The driver of a garden tractor slows and stops it with the left foot on this pedal. Its shaft runs across the frame in 18.3 mm holes in two sheet walls, whose outer faces are 182 mm either side of the centre plane. A 4 mm lever plate that pulls the control cables is welded on just outside the left wall. A washer and an M8 screw close the right end. The foot rests on a rubber pad 100 mm long, centred 380 mm left of the centre plane, 150 mm above the shaft and 15 mm ahead of it. The pedal swings 40 degrees and must stand 400 N anywhere on the pad. Wet shoes and mud; 100,000 a year.

Shaft, riser and footrest can be one bent rod, which saves the joints a built-up pedal would need. The holes call for 18 mm round bar. It goes straight through both walls, turns up 290 mm from the centre plane and turns out again under the foot, ending at 430 mm so that the pad has a straight seat. Both bends have a 27 mm radius, one and a half diameters.

The worst place is just outside the lever plate, with the foot at the pad's outer end. Bending is 400 × 244 = 98 N·m and torsion 400 × 151 = 60 N·m, together about 193 MPa. S355 leaves a factor of 1.8, where S235 would leave 1.2.

The right end stands 0.3 mm proud of its wall, so the washer holds the shaft without binding it. That end is tapped M8, 18 mm deep. Zinc plating covers the rod.

The model, in CadQuery:

```python
"""Pedal."""

import math

import cadquery as cq

SHELL = 2
PLAY = 0.3
M8 = 8
FRAME_Y = 180
PEDAL_D = 18
PEDAL_ROD = [(0, -FRAME_Y - SHELL - PLAY, 0), (0, 290, 0), (15, 290, 150), (15, 430, 150)]
BEND_R = 27

start, bend, _, end = PEDAL_ROD
rise = math.hypot(end[0], end[2])

# The rod lies in one plane: local x runs along Y, local y up the leaning middle leg
rod_plane = cq.Plane(origin=(0, 0, 0), xDir=(0, 1, 0), normal=(end[2], 0, -end[0]))
path = (
    cq.Workplane(rod_plane)
    .moveTo(start[1], 0)
    .lineTo(bend[1] - BEND_R, 0)
    .tangentArcPoint((bend[1], BEND_R), relative=False)
    .lineTo(bend[1], rise - BEND_R)
    .tangentArcPoint((bend[1] + BEND_R, rise), relative=False)
    .lineTo(end[1], rise)
)

pedal = cq.Workplane("XZ", origin=start).circle(PEDAL_D / 2).sweep(path)

# Blind M8 hole in the right end
pedal = pedal.cut(cq.Workplane("XZ", origin=start).circle(M8 / 2).extrude(-18))

result = pedal
```
